This wall carries a parcel robot's tray drive and one tray hinge, and supports the cover. Coordinates are x from the centre and height above the deck; its inner face is at y −60.
Base plate: top at 25, M5 screws from below at x −105, 0, 105, y −46.5. Cover: M5 from above at x ±170, y −45, seat at 180.5; an M6 buffer at x 147, y −45 on the same seat.
Hinge block outside: 18 mm spigot at (−150, 122), M4 threads 18 mm above and below. Reducer: 48 mm barrel at (−11.4, 122), four M4 on a 60 mm circle at 45°. M8 sensors: (−53, 146), (30, 98). Shelves: M4 at x ±70 and ±126, height 80. An 11 mm square bar turns at (−103, 83.9). Two 35 mm grommets: (70, 146), (116, 146). Cables need tying outside.
The linkage, with its 40 mm crank, forces hinge and reducer apart with 210 N at rated torque and about 420 N at peak, the crank standing square to the rod; reducer torque peaks at 16.7 N m. Yearly: 1,000.

Hinge and reducer push against each other, so both belong in one sheet, where even 420 N is a small load. A tray that jams near the crank's dead centre would draw more, so the drive's torque has to be limited there. The distance between them is then set by the laser and not by assembly. A milled wall would add nothing but cost.

The blank is 5052, 3.42 mm thick. The brake turns a 24 mm foot and two 30 mm tabs inward; pressed-in M5 nuts in them take the base and cover screws, and one tab has a plain hole for the buffer's stud. Between the tabs the top edge drops to 171.

The reducer centres by its barrel in a 48.2 mm hole. Its peak torque puts about 140 N on each M4 screw (16.7 N m ÷ 0.03 m ÷ 4). The hinge block's spigot has an 18.2 mm hole, and the square bar turns freely in a 21 mm opening. Small holes near the lower windows, and one pair higher up, take cable ties.

CAD program (CadQuery, mm):

```python
"""Front bulkhead."""

import math
import cadquery as cq

DECK_Z = 186
WALL = 3
COVER_T = 2.5
COVER_SCREWS = [(x, y) for x in (-170, 170) for y in (-45, 45)]
BASE_Z = 25
M4_HOLE = 4.5
M6_HOLE = 6.6
M8_HOLE = 8.4
CLINCH_M5_HOLE = 6.4
BULKHEAD_Y, BULKHEAD_T, BULKHEAD_X, BULKHEAD_TOP, BULKHEAD_KNEE = 60, 3.42, 180, 171, ((128, 34), 95)  # inner faces
FOOT_X, FOOT_W, FOOT_SCREW_XS, FOOT_SCREW_Y = 118, 24, (-105, 0, 105), 46.5
TAB_XS, TAB_W = ((-180, -158), (136, 180)), 30
BULKHEAD_WINDOWS = [(-105, 138, 40, 36), (-52, 59, 70, 18), (52, 59, 70, 18)]  # x, z, width, height
POWER_WAY = (116, 146)
SIGNAL_WAY = (70, 146)
WAY_D = 35
SHELF_X = 94
SHELF_SCREW_XS = (-24, 32)
SHELF_SCREW_Z = 80
TIE_XS = (-72, -30, 28)
TIE_HOLE_Z = 42
TIE_HOLE_D = 5
TIE_T = 1.2
LOOM_H = 7.4
BRAKE_TIE = (62, 110)  # a tie through two holes holds the brake's lead on the front bulkhead, out of the crank's reach
REDUCER_D = 48
REDUCER_PCD = 60
HINGE_X, HINGE_Z, TILT = -150, 122, 60  # the tray's hinge, and the angle by which the tray tips
ROCKER, ROCKER_ANGLE, ROD_L = 80, 30, 120
THROW = ROCKER * math.sin(math.radians(TILT / 2))
ROD_ANGLE = ROCKER_ANGLE + TILT / 2 + 90
BLOCK_SCREW_Z = 18
BLOCK_SPIGOT_D = 18
OUTER_Y = BULKHEAD_Y + BULKHEAD_T
BUFFER_X = 147
BUFFER_Y = 45
TAB_Z = DECK_Z - COVER_T - WALL
PROX_R = 48
CASTER_X = -35
CASTER_H = 72
SWING_L = 68
SWING_T = 6.35
TORSION_SIDE = 11.112
TORSION_WAY = 21
PIVOT_RISE = SWING_T + TORSION_SIDE / 2
FAR = 300  # beyond every piece


def polar(r, angle, about=(0, 0)):
    return about[0] + r * math.cos(math.radians(angle)), about[1] + r * math.sin(math.radians(angle))


ROCKER_PIN = polar(ROCKER, ROCKER_ANGLE, (HINGE_X, HINGE_Z))
CRANK_PIN = polar(-ROD_L, ROD_ANGLE, ROCKER_PIN)
CRANK_AXIS = polar(THROW, ROD_ANGLE, CRANK_PIN)
PROX_PLACES = [polar(r, ROD_ANGLE, CRANK_AXIS) for r in (-PROX_R, PROX_R)]


def diagonal(pcd, about):
    return [polar(pcd / 2, a, about) for a in (45, 135, 225, 315)]


def at(*places):
    """A test for edges along Y that stand at the given x, z."""
    return lambda e: any(math.hypot(e.Center().x - x, e.Center().z - z) < 0.1 for x, z in places)


PIVOT_X = CASTER_X - SWING_L
PIVOT = (PIVOT_X, CASTER_H + PIVOT_RISE)
FOOT_SCREWS = [(x, s * FOOT_SCREW_Y) for s in (-1, 1) for x in FOOT_SCREW_XS]
SHELF_SCREWS = [(s * (SHELF_X + x), SHELF_SCREW_Z) for s in (1, -1) for x in SHELF_SCREW_XS]
side = -1

(knee_x, knee_z), waist_z = BULKHEAD_KNEE
section = [
    (side * (OUTER_Y - FOOT_W), BASE_Z),
    (side * OUTER_Y, BASE_Z),
    (side * OUTER_Y, TAB_Z),
    (side * (OUTER_Y - TAB_W), TAB_Z),
    (side * (OUTER_Y - TAB_W), TAB_Z - BULKHEAD_T),
    (side * BULKHEAD_Y, TAB_Z - BULKHEAD_T),
    (side * BULKHEAD_Y, BASE_Z + BULKHEAD_T),
    (side * (OUTER_Y - FOOT_W), BASE_Z + BULKHEAD_T),
]
sheet = (
    cq.Workplane("YZ")
    .polyline(section).close()
    .extrude(BULKHEAD_X, both=True)
    .edges("|X").filter(lambda e: abs(e.Center().y - side * BULKHEAD_Y) < 0.1).fillet(BULKHEAD_T)
    .edges("|X").filter(lambda e: abs(e.Center().y - side * OUTER_Y) < 0.1).fillet(2 * BULKHEAD_T)
)

outline = (
    cq.Workplane("XZ")
    .polyline([
        (-FOOT_X, 0), (FOOT_X, 0), (FOOT_X, knee_z), (knee_x, knee_z), (BULKHEAD_X, waist_z), (BULKHEAD_X, FAR),
        (TAB_XS[1][0], FAR), (TAB_XS[1][0], BULKHEAD_TOP), (TAB_XS[0][1], BULKHEAD_TOP), (TAB_XS[0][1], FAR),
        (-BULKHEAD_X, FAR), (-BULKHEAD_X, waist_z), (-knee_x, knee_z), (-FOOT_X, knee_z),
    ])
    .close()
    .extrude(FAR, both=True)
    .edges("|Y")
    .filter(at((FOOT_X, knee_z), (-FOOT_X, knee_z), (TAB_XS[1][0], BULKHEAD_TOP), (TAB_XS[0][1], BULKHEAD_TOP)))
    .fillet(2)
    .edges("|Y")
    .filter(at((knee_x, knee_z), (-knee_x, knee_z), (BULKHEAD_X, waist_z), (-BULKHEAD_X, waist_z)))
    .fillet(10)
)
bulkhead = sheet.intersect(outline)

wall = cq.Workplane("XZ", origin=(0, side * BULKHEAD_Y, 0))
for x, z, w, h in BULKHEAD_WINDOWS + [(*PIVOT, TORSION_WAY, TORSION_WAY)]:
    window = cq.Sketch().rect(w, h).vertices().fillet(6)
    bulkhead = bulkhead.cut(wall.center(x, z).placeSketch(window).extrude(BULKHEAD_T))

brake_tie_holes = [(BRAKE_TIE[0] + s * (LOOM_H + TIE_T) / 2, BRAKE_TIE[1]) for s in (-1, 1)]
for diameter, places in (
    (WAY_D, [POWER_WAY, SIGNAL_WAY]),
    (M4_HOLE, SHELF_SCREWS + [(HINGE_X, HINGE_Z + z) for z in (-BLOCK_SCREW_Z, BLOCK_SCREW_Z)]),
    (BLOCK_SPIGOT_D + 0.2, [(HINGE_X, HINGE_Z)]),
    (REDUCER_D + 0.2, [CRANK_AXIS]),  # the reducer's barrel and bolt circle
    (M4_HOLE, diagonal(REDUCER_PCD, CRANK_AXIS)),
    (M8_HOLE, PROX_PLACES),
    (TIE_HOLE_D, [(x, TIE_HOLE_Z) for x in TIE_XS]),  # each tie goes through its hole and the window above
    (TIE_HOLE_D, brake_tie_holes),
):
    bulkhead = bulkhead.cut(wall.pushPoints(places).circle(diameter / 2).extrude(BULKHEAD_T))

for diameter, top, places in (
    (CLINCH_M5_HOLE, BASE_Z + BULKHEAD_T, FOOT_SCREWS),
    (CLINCH_M5_HOLE, TAB_Z, COVER_SCREWS),
    (M6_HOLE, TAB_Z, [(BUFFER_X, side * BUFFER_Y)]),
):
    holes = cq.Workplane("XY", origin=(0, 0, top)).pushPoints(places).circle(diameter / 2).extrude(-BULKHEAD_T)
    bulkhead = bulkhead.cut(holes)

result = bulkhead
```
